Background: an airplane with an inverted V-tail steers in pitch and yaw by one moving surface on each tail panel.

- Opening in the panel: 127 mm long. The panel's rear wall stands 0.3 mm ahead of the hinge line, and the chord behind that line is 24 mm.
- The tail's faces close at 6.5° to each other, down to a 3 mm trailing edge.
- Travel: 20° each way, about an axis at half depth.
- Four hinge points, 6.5 and 52 mm each side of the middle, with barbed shanks 2.4 mm across and 13 mm long.
- A control horn in the middle, 10 mm behind the hinge line. Its stem, 6 x 3.6 mm, passes right through.
- Air load: 0.02 N m about the hinge at 30 m/s.
- The maker moulds foam and can't fill sections under 3 mm.
- 10,000 a year, for left and right.

Hinges and horn are symmetric about the middle, so one shape serves both sides and one mould makes all 10,000. It is bead foam, parted in the middle of the wedge.

The length is 124 mm, which leaves 1.5 mm free at each end. The wedge is 5.7 mm deep at the hinge line and 3 mm at the trailing edge, the least that the foam fills. The nose starts 0.3 mm behind the hinge line with a land 0.8 mm high. From there it is bevelled by 21° above and 20° below, so at full travel its face stands within about 1° of parallel to the panel's wall and doesn't touch it.

The hinge holes are drilled at half depth after moulding, 2.5 mm wide and 13.5 mm deep from the hinge line, which is 13.2 mm from the nose, with room for glue round the barbs. A slot of 6.1 x 3.7 mm lets the horn's stem through. The horn can then be held from both faces, and the 0.02 N m doesn't rest on a glued surface alone.

CAD program (CadQuery, mm):

```python
"""Ruddervator."""

import math
import cadquery as cq

GLUE = 0.1  # play of a glued seat
EDGE = 3  # trailing edges, the least that the foam fills
WEDGE = 6.5  # angle between the faces of a control surface
RUDDER_LENGTH, RUDDER_CHORD, RUDDER_THROW = 124, 24, 20
HINGE_GAP, HINGE_LAND = 0.6, 0.8
POINT_D = 2.4
POINT_L = 13
POINT_HOLE, POINT_DEPTH = POINT_D + GLUE, POINT_L + 0.5
RUDDER_POINTS = (52, 6.5, -6.5, -52)
HORN_ROOT = 3.6
HORN_STEM_X = 10
HORN_STEM = (6, 7)
RUDDER_DEPTH = EDGE + RUDDER_CHORD * math.tan(math.radians(WEDGE))


def tan(degrees):
    return math.tan(math.radians(degrees))


def cos(degrees):
    return math.cos(math.radians(degrees))


def sin(degrees):
    return math.sin(math.radians(degrees))


def hole(d, depth):
    """A drilled hole, with the drill's point."""
    return (
        cq.Workplane("XZ")
        .polyline([(0, 0), (d / 2, 0), (d / 2, depth), (0, depth + d / 2 / tan(59))])
        .close()
        .revolve(360, (0, 0), (0, 1))
    )


def point_holes():
    """The hinge points' holes, along the middle of the wedge."""
    drill = hole(POINT_HOLE, POINT_DEPTH).val()
    nose = cq.Plane(
        origin=(0, 0, -RUDDER_DEPTH / 2),
        xDir=(0, 1, 0),
        normal=(cos(WEDGE / 2), 0, -sin(WEDGE / 2)),
    )
    return (
        cq.Workplane(nose)
        .pushPoints([(y, 0) for y in RUDDER_POINTS])
        .eachpoint(lambda loc: drill.moved(loc), useLocalCoordinates=True)
    )


def surface_blank():
    """A wedge behind the hinge line, bevelled above and below by its throw, with a slot for the horn's stem."""
    nose, middle, land = HINGE_GAP / 2, -RUDDER_DEPTH / 2, HINGE_LAND / 2
    back = nose + (RUDDER_DEPTH / 2 - land) * tan(RUDDER_THROW)
    slot = cq.Workplane("XY").box(HORN_STEM[0] + GLUE, HORN_ROOT + GLUE, 20).translate((HORN_STEM_X, 0, 0))
    return (
        cq.Workplane("XZ")
        .polyline([
            (back, -back * tan(WEDGE)), (nose, middle + land), (nose, middle - land), (back, -RUDDER_DEPTH),
            (RUDDER_CHORD, -RUDDER_DEPTH), (RUDDER_CHORD, EDGE - RUDDER_DEPTH),
        ])
        .close()
        .extrude(RUDDER_LENGTH / 2, both=True)
        .cut(slot)
    )


result = surface_blank().cut(point_holes())
```
